- Job: turn the steering of an AGV wheel unit by walking round a fixed ring gear.
- Ring gear: module 2, 110 teeth, 20° pressure angle, 136 mm between centres. Its teeth lie 13 to 33 mm above the datum, which is the shoulder of the reducer's shaft.
- Shaft: 16 j6, ending 24.5 mm above the shoulder, with an M5 thread in its end and a 5 × 5 × 22 key centred at 12 mm.
- The shaft passes up through a 40 mm hole in a deck whose top is at 7 mm. The vehicle's plate lies at 39 mm.
- The reducer is bolted under the deck first. Its bearings must not take a pressing force.
- Torque: 40 N m rated, 78 N m peak, both ways.
- Greased teeth in a dusty place; 300 units a year.

Centres of 136 mm at module 2 leave 26 teeth. At 78 N m the tooth force is 78 / 0.026 = 3.0 kN, and the root stress about 3,000 / (20 × 2 × 0.34) = 220 MPa. Hobbed 16MnCr5, case-hardened, takes that in both directions and resists wear.

The teeth are 56 mm across and can't pass the deck's hole, so the pinion goes on from above. Its bore is ground to 16.02 mm and slides on by hand; the key carries the torque. A 35 mm hub reaches down through the hole with 2.5 mm of room all round and lifts the teeth to the ring.

The face is 21 mm, to cover the ring's 20. A recess 24 mm wide and 9 mm deep takes the washer and end screw. On the top face their stack would reach 41.5 mm and hit the vehicle's plate. The bore is 25 mm long, 0.5 more than the shaft, so the screw clamps the pinion to the shoulder.

The part in build123d (millimetres):

```python
"""Pinion."""

import math
from build123d import *

EDGE = 0.5  # lead-in chamfer
KEYWAY = {3: (1.8, 1.4), 4: (2.5, 1.8), 5: (3, 2.3)}  # DIN 6885: depth in the shaft, depth in the hub
STEER_MODULE = 2
PINION_TEETH = 26
STEER_BACKLASH = 0.1
REDUCER_SHAFT = 16
PINION_HUB_D, PINION_HUB_H, PINION_FACE, PINION_RECESS_D, PINION_RECESS_H = 35, 13, 21, 24, 9
PINION_PLAY = 0.02  # bore 16 F7 on the reducer's 16 j6 shaft: it slides on by hand, the key drives it, and the end screw clamps it to the shaft's shoulder


def polar(r, angle):
    return (r * math.cos(math.radians(angle)), r * math.sin(math.radians(angle)))


def half_section(*corners):
    """Half a turned section. A corner is (diameter, z), or (diameter, z, chamfer); a negative chamfer is a radius."""
    with BuildSketch(Plane.XZ) as section:
        Polygon(*[(c[0] / 2, c[1]) for c in corners], align=None)
        for d, z, size in (c for c in corners if len(c) == 3):
            corner = section.vertices().sort_by_distance((d / 2, z, 0))[0]
            chamfer(corner, size) if size > 0 else fillet(corner, -size)
    return section.sketch


def tooth_flank(module, teeth, shift, backlash, radii):
    """Half the angle that an involute tooth of 20 degrees covers at each radius."""
    pressure = math.radians(20)
    base = module * teeth / 2 * math.cos(pressure)
    involute = lambda a: math.tan(a) - a
    half = (math.pi / 2 + 2 * shift * math.tan(pressure) - backlash / module) / teeth + involute(pressure)
    return [math.degrees(half - involute(math.acos(min(base / r, 1)))) for r in radii]


def gear_sketch(z, module, teeth, shift=0, backlash=0, addendum=1, dedendum=1.25):
    """The outline of a spur gear at height z, with a tooth on +x."""
    pitch = module * teeth / 2
    root, tip = pitch + module * (shift - dedendum), pitch + module * (shift + addendum)
    foot = max(root, pitch * math.cos(math.radians(20)))
    radii = (foot, (foot + tip) / 2, tip)
    half = tooth_flank(module, teeth, shift, backlash, radii)
    edges, step = [], 360 / teeth
    for a in (k * step for k in range(teeth)):
        for side in (-1, 1):
            edges.append(Edge.make_three_point_arc(*[polar(r, a + side * h) for r, h in zip(radii, half)]))
            if foot > root:
                edges.append(Edge.make_line(polar(root, a + side * half[0]), polar(foot, a + side * half[0])))
        edges.append(Edge.make_three_point_arc(*[polar(tip, a + side * half[2]) for side in (-1, 0, 1)]))
        edges.append(Edge.make_three_point_arc(*[polar(root, a + b) for b in (half[0], step / 2, step - half[0])]))
    with BuildSketch(Plane.XY.offset(z)) as gear:
        make_face(edges)
    return gear.sketch


def keyed_bore(d, width, z, play=0):
    with BuildSketch(Plane.XY.offset(z)) as keyway:
        Rectangle(d / 2 + KEYWAY[width][1], width + play, align=(Align.MIN, Align.CENTER))
    return keyway.sketch


top = PINION_HUB_H + PINION_FACE
floor, bore = top - PINION_RECESS_H, REDUCER_SHAFT + PINION_PLAY
with BuildPart() as pinion:
    extrude(gear_sketch(PINION_HUB_H, STEER_MODULE, PINION_TEETH, backlash=STEER_BACKLASH), PINION_FACE)
    revolve(half_section((0, 0), (PINION_HUB_D, 0, EDGE), (PINION_HUB_D, PINION_HUB_H), (0, PINION_HUB_H)), Axis.Z)
    revolve(half_section((0, 0), (bore + 1, 0), (bore, EDGE), (bore, floor), (PINION_RECESS_D, floor), (PINION_RECESS_D, top - EDGE), (PINION_RECESS_D + 1, top), (0, top)), Axis.Z, mode=Mode.SUBTRACT)
    extrude(keyed_bore(REDUCER_SHAFT, 5, 0), top, mode=Mode.SUBTRACT)

result = pinion.part
```
